A low platform would tip when an aircraft tyre rolls onto its edge. This hand-set prop stands under the edge during rolling and must be clear of the floor while weighing.

Heights are from the platform's belly, down negative:
- The floor is at -51 mm, or as low as -71 mm when the platform is raised. Clearance when up: 8 mm or more.
- The belly has an M36 x 2 thread from +4 to +79 mm, behind a 38 mm mouth.
- Load: 98 kN down with 29 kN sideways, at any setting.
- It stands in a loose swivel pad with a seat of 19.05 mm radius, whose centre is 31 mm above the pad's sole. The pad has a 13.5 mm centre hole, widened to 22 mm over the lowest 8.3 mm, sole included, and must hang on when lifted.
- A proximity sensor in the belly, its tip 23 mm from the axis, must detect the "up" position.
- Set with a spanner. Wet floors.
- 120 a year.

Side force on a long screw decides this part. Run out 30 mm, the ball's centre is 44 mm below the first loaded thread. There 29 kN gives 344 MPa of bending at the root, and 98 kN adds 111. I turn it from 42CrMo4, harden it to class 10.9 with a yield of about 900 MPa, and leave out any undercut. It is zinc-plated and its thread greased, against the wet floors.

The threaded shank is 78 mm long, so 44 mm stays engaged at full reach. The ball of 19 mm radius is centred high, 10 mm below the belly, partly inside the hexagon; that shortens the lever.

A 62 mm flange meets the belly as the upper stop, with 9.2 mm under the pad, which drops 0.8 mm from the ball onto its washer. The flange covers the sensor's tip by 8 mm. Below it is a 36 mm hexagon, 15 mm high. A 10 mm spigot under the ball, tapped M6, carries a washer on which the pad hangs.

The model, in CadQuery:

```python
"""Anti-tip stop, wound up. Z runs up from the floor, so the platform's belly is at z = 51."""

import math
import cadquery as cq

PITCH = {3: 0.5, 4: 0.7, 5: 0.8, 6: 1, 8: 1.25, 10: 1.5, 12: 1.75, 20: 2.5, 24: 3}  # ISO coarse threads
LEAD_IN = 0.5
CENTRE_HOLE = 4
BELLY_Z = 51
PORT_D = 36
TIP_D = PORT_D
TIP_FLANGE_D, TIP_FLANGE, TIP_HEX, TIP_HEX_HEIGHT, TIP_FILLET = 62, 3, 36, 15, 1
TIP_LENGTH = 78
TIP_BALL_Z, TIP_BALL_R, TIP_SPIGOT_D, TIP_SPIGOT_Z = 41, 19, 10, 17.5  # the ball's centre lies high, so that side loads have a short lever
TIP_HEX_Z = BELLY_Z - TIP_FLANGE - TIP_HEX_HEIGHT
AXLE_TAP = 14


def core_depth(d, depth):
    """A blind thread is drilled three pitches deeper."""
    return depth + 3 * PITCH[d]


def tapped(body, face, d, depth):
    """A blind thread going into the middle of the selected face, with its core hole."""
    body = body.faces(face).workplane().hole(d, depth)
    return body.faces(face).workplane().hole(d - PITCH[d], core_depth(d, depth))


def centre_hole(body, z, depth=CENTRE_HOLE):
    return body.cut(cq.Solid.makeCone(0, depth * math.tan(math.radians(30)), depth, pnt=cq.Vector(0, 0, z - depth)))


STEM_CHAMFER = 1.5
TIP_TOP_Z = BELLY_Z + TIP_LENGTH
TIP_BALL_TIP_Z = TIP_BALL_Z - math.sqrt(TIP_BALL_R**2 - (TIP_SPIGOT_D / 2) ** 2)
TIP_BALL_RIM = math.sqrt(TIP_BALL_R**2 - (TIP_BALL_Z - TIP_HEX_Z) ** 2)

r, flange, spigot, under = TIP_D / 2, TIP_FLANGE_D / 2, TIP_SPIGOT_D / 2, BELLY_Z - TIP_FLANGE
ball_45 = TIP_BALL_R * math.sqrt(0.5)

ball = (
    cq.Workplane("XZ")
    .moveTo(0, TIP_SPIGOT_Z)
    .lineTo(spigot, TIP_SPIGOT_Z)
    .lineTo(spigot, TIP_BALL_TIP_Z)
    .threePointArc((ball_45, TIP_BALL_Z - ball_45), (TIP_BALL_RIM, TIP_HEX_Z))
    .lineTo(0, TIP_HEX_Z)
    .close()
    .revolve(360, (0, 0), (0, 1))
)
stem = (
    cq.Workplane("XZ")
    .moveTo(0, under)
    .lineTo(flange - LEAD_IN, under)
    .lineTo(flange, under + LEAD_IN)
    .lineTo(flange, BELLY_Z - LEAD_IN)
    .lineTo(flange - LEAD_IN, BELLY_Z)
    .lineTo(r + TIP_FILLET, BELLY_Z)
    .tangentArcPoint((r, BELLY_Z + TIP_FILLET), relative=False)
    .lineTo(r, TIP_TOP_Z - STEM_CHAMFER)
    .lineTo(r - STEM_CHAMFER, TIP_TOP_Z)
    .lineTo(0, TIP_TOP_Z)
    .close()
    .revolve(360, (0, 0), (0, 1))
)
stop = (
    cq.Workplane("XY")
    .workplane(offset=TIP_HEX_Z)
    .polygon(6, TIP_HEX / math.cos(math.radians(30)))
    .extrude(TIP_HEX_HEIGHT)
    .union(ball)
    .union(stem)
)
stop = tapped(stop, "<Z", 6, AXLE_TAP)
stop = centre_hole(stop, TIP_TOP_Z)

result = stop
```
